- Carries a balance's pan on its measuring hanger and slides down 2.5 mm under overload.
- Datum: z = 0 at the hanger face that a retaining clip (DIN 6799, size 3.2, 0.6 thick) bears on from below; mm.
- Hanger bores on one axis: 5.0 from z = -19 to -11; open space to 0; 5.3 to z = 5; 8.0 to z = 21.
- Spring: 7 outside, 0.6 wire, standing on z = 5, 12 long as fitted, about 5 N.
- A cover above has a 9 mm hole at z = 28.
- Pan support: tapered socket, 5.0 across at z = 34, 3.8 at z = 41; must lift off by hand.
- Pan top at z = 43.5, rim 42 from the axis; up to 50 N sideways, where the housing catches it.
- Must earth the pan to the hanger. Spills possible.
- 3,000 a year.

Every feature is round and on one axis, so this is a turned part, in 303 stainless for spills and easy cutting.

A press on the pan's rim tries to jam the stem, so it is guided at two places far apart: a 7.91 mm collar in the upper bore and a 4.93 mm shank in the lower one, about 30 mm below. Both are coated with PTFE to slide under that side load. The collar's underside is the spring seat.

Cone, spring seat and clip groove stay bare, because the pan is earthed through them. The cone matches the socket's taper and is 0.7 mm shorter, so it seats on its flanks and not on its end.

The 3.2 mm clip groove is the weakest section. With 50 N at the pan, the lower bore pushes back with 38 N, 14 mm below the groove, which so sees about 530 N·mm, or 165 MPa. That is about 80% of the steel's yield of 205 MPa: it holds, with little to spare.

The model, in OpenSCAD:

```openscad
// Stem. The brief's z = 0, the hanger face that the clip bears on, is z = 46 (CLIP_Z) here.

$fn = 96;

CONE_Z = 80;
GUIDE_LOW = 27;
CLIP_Z = 46;
SPRING_Z = 51;
SPRING_L = 12;
STEM_BORE = 8;
STEM_D = 5;

// Shank with the groove for a DIN 6799 clip, collar, neck, cone. Tip and collar are coated with PTFE, so that they slide under a press on the pan's rim.
// Cone, spring seat and groove stay bare: they earth the pan through the cell.
module stem_outline() {
    shank = STEM_D / 2 - 0.035;
    collar = STEM_BORE / 2 - 0.045;
    seat = SPRING_Z + SPRING_L;
    tip = GUIDE_LOW + 2;

    polygon([
        [0, tip], [shank - 0.3, tip], [shank, tip + 0.3],
        [shank, CLIP_Z - 0.65], [1.6, CLIP_Z - 0.65], [1.6, CLIP_Z], [shank, CLIP_Z],
        [shank, seat], [collar - 0.3, seat], [collar, seat + 0.3], [collar, seat + 3.5],
        [3, seat + 3.5], [3, CONE_Z - 1.5], [2.5, CONE_Z - 1], [2.5, CONE_Z],
        [1.96, CONE_Z + 6.3], [0, CONE_Z + 6.3]
    ]);
}

rotate_extrude() stem_outline();
```
